This piece closes the foot of a cleaning robot's bumper and guides it. Datum: the robot's centre on the floor, front toward −y.

- Bumper wall above: outside radius 174, foot at z 24, with six ST2.2 bosses at radius 168.9, ±20°, ±52° and ±80° from the front.
- Four fixed posts, diameter 4.6, at (±56, −146) and (±162, −14); shoulders at z 21.9, screw heads at z 24.2.
- Travel: 3 mm back, then a firm stop. Struck on one side, the bumper swings about its nose, 1.2 mm sideways at the rear posts.
- Two light beams at x ±86, y −135, to be cut after 1.5 mm. Their slots are 3.2 wide and 3.5 deep, open forward at y −136, from z 25 to 33.

Knocks carry 0.17 J. The robot climbs 20 mm sills and must stay within radius 178. We need 300,000 a year.

The piece has to be a slide, a stop and a ramp at once, so I make it a half ring in moulded ABS.

A flat shelf from z 22 to 24 takes the six screws from below. Outside it a skirt goes down to z 18. The widest edge, radius 175, starts at z 20.2, just above a 20 mm sill; below it the skirt slopes in by 2 mm, so the sill meets a ramp. The mould parts at that crest.

Tongues of the same 2 mm shelf run between shoulders and screw heads, with 0.1 mm play below and 0.2 above. The front pair have slots 4.8 mm wide. The rear pair have windows that reach 1.2 mm further inboard at their rear end and 1.2 mm further outboard at their front end, which lets the bumper swing; their ends also stop it in its forward position. All four stop it after 3 mm.

Two upright flags, 1.4 mm thick, end at y −136.5, 1.5 mm short of the beams.

The part in OpenSCAD (millimetres):

```openscad
// Bumper rim.

$fn = 96;
RIM_FN = 720;
eps = 0.01;

WALL = 2;
LEAN = 0.6; // draft of ribs, bosses and bores
PLAY = 0.2;
SMALL_CLEAR = 2.5;
BODY_R = 175;
SKIN_R = 174; // at the top of the bumper rim
RIM_BOTTOM = 18;
RIM_TOP = 24;
RIM_INNER_R = 169.5;
RIM_RAMP = 2.2; // the lower edge rides up a threshold of 20
RIM_WALL_R = 171.6;
BUMPER_END = -2;
BUMPER_TRAVEL = 3;
RIM_SCREW_R = 168.9;
RIM_SCREW_ANGLES = [-80, -52, -20, 20, 52, 80]; // from the front
GUIDES = [[56, -146], [-56, -146], [162, -14], [-162, -14]]; // posts in the rim's slots and windows
GUIDE_D = 4.6;
FLAG_X = 86;
FLAG_Y = [-141.5, -136.5];
FLAG_T = 1.4;
BUMPER_SKEW = atan(BUMPER_TRAVEL / 2 / GUIDES[2][0]); // a knock on one side swings it about the nose, until that end is right back

function lean(height, draft = LEAN) = height * tan(draft);

// A place at an angle from the front
function on_rim(r, angle) = [r * cos(angle - 90), r * sin(angle - 90)];

RIM_SCREWS = [for (a = RIM_SCREW_ANGLES) on_rim(RIM_SCREW_R, a)];
RIM_CREST = RIM_BOTTOM + RIM_RAMP;
under = RIM_TOP - WALL;

module rect(x0, x1, y0, y1) {
    translate([min(x0, x1), min(y0, y1)])
        square([abs(x1 - x0), abs(y1 - y0)]);
}

module discs(d, centres) {
    for (c = centres)
        translate(c) circle(d = d);
}

module slot(a, b, width) {
    hull() discs(width, [a, b]);
}

// The front half, its ends leaning away from the crest both ways
module rim_half() {
    up = RIM_TOP - RIM_CREST + eps;
    down = RIM_RAMP + eps;
    rotate([90, 0, 90])
        linear_extrude(400, center = true)
            polygon([
                [-200, RIM_CREST - down],
                [BUMPER_END - lean(down), RIM_CREST - down],
                [BUMPER_END, RIM_CREST],
                [BUMPER_END - lean(up), RIM_CREST + up],
                [-200, RIM_CREST + up]
            ]);
}

module rim_wall() {
    rotate_extrude($fn = RIM_FN)
        polygon([
            [RIM_INNER_R, RIM_TOP],
            [SKIN_R + 0.2, RIM_TOP],
            [BODY_R, RIM_CREST + 1],
            [BODY_R, RIM_CREST],
            [BODY_R - WALL, RIM_BOTTOM],
            [RIM_WALL_R + 0.2, RIM_BOTTOM],
            [RIM_WALL_R, under],
            [RIM_INNER_R, under]
        ]);
}

// Lets an end of the bumper go straight back, in and back, or out while the other end is struck
module guide_window(x, y) {
    side = sign(x) * lean(y - GUIDES[0][1], BUMPER_SKEW);
    rest = y - PLAY / 2;
    back = y - BUMPER_TRAVEL + PLAY / 2;
    hull()
        discs(GUIDE_D + PLAY, [[x, rest], [x - side, rest], [x, back], [x + side, back]]);
}

module flag() {
    height = RIM_TOP + 6 - under;
    length = FLAG_Y[1] - FLAG_Y[0];
    translate([0, (FLAG_Y[0] + FLAG_Y[1]) / 2, under])
        linear_extrude(height, scale = [1 - 2 * lean(height) / FLAG_T, 1 - 2 * lean(height) / length])
            square([FLAG_T, length], center = true);
}

difference() {
    union() {
        intersection() {
            rim_wall();
            rim_half();
        }

        // Tongues that slide on the chassis, and a flag at each front corner
        translate([0, 0, under])
            linear_extrude(WALL) {
                discs(5.8, RIM_SCREWS);
                for (i = [0, 1]) {
                    x = GUIDES[i][0];
                    y = GUIDES[i][1];
                    rect(x - 5.5, x + 5.5, y - 16.5, y + 5);
                }
                for (i = [2, 3]) {
                    x = GUIDES[i][0];
                    y = GUIDES[i][1];
                    rect(x - sign(x) * 5.5, x + sign(x) * 10, y - 9, y + 6);
                }
                for (x = [FLAG_X, -FLAG_X])
                    rect(x - 3, x + 3, FLAG_Y[0] - 7, FLAG_Y[1] - 1);
            }
        for (x = [FLAG_X, -FLAG_X])
            translate([x, 0, 0]) flag();
    }

    translate([0, 0, under - eps])
        linear_extrude(WALL + 2 * eps) {
            for (i = [0, 1]) {
                x = GUIDES[i][0];
                y = GUIDES[i][1];
                slot([x, y + PLAY], [x, y - BUMPER_TRAVEL + PLAY / 2], GUIDE_D + PLAY);
            }
            for (i = [2, 3])
                guide_window(GUIDES[i][0], GUIDES[i][1]);
            discs(SMALL_CLEAR, RIM_SCREWS);
        }
}
```
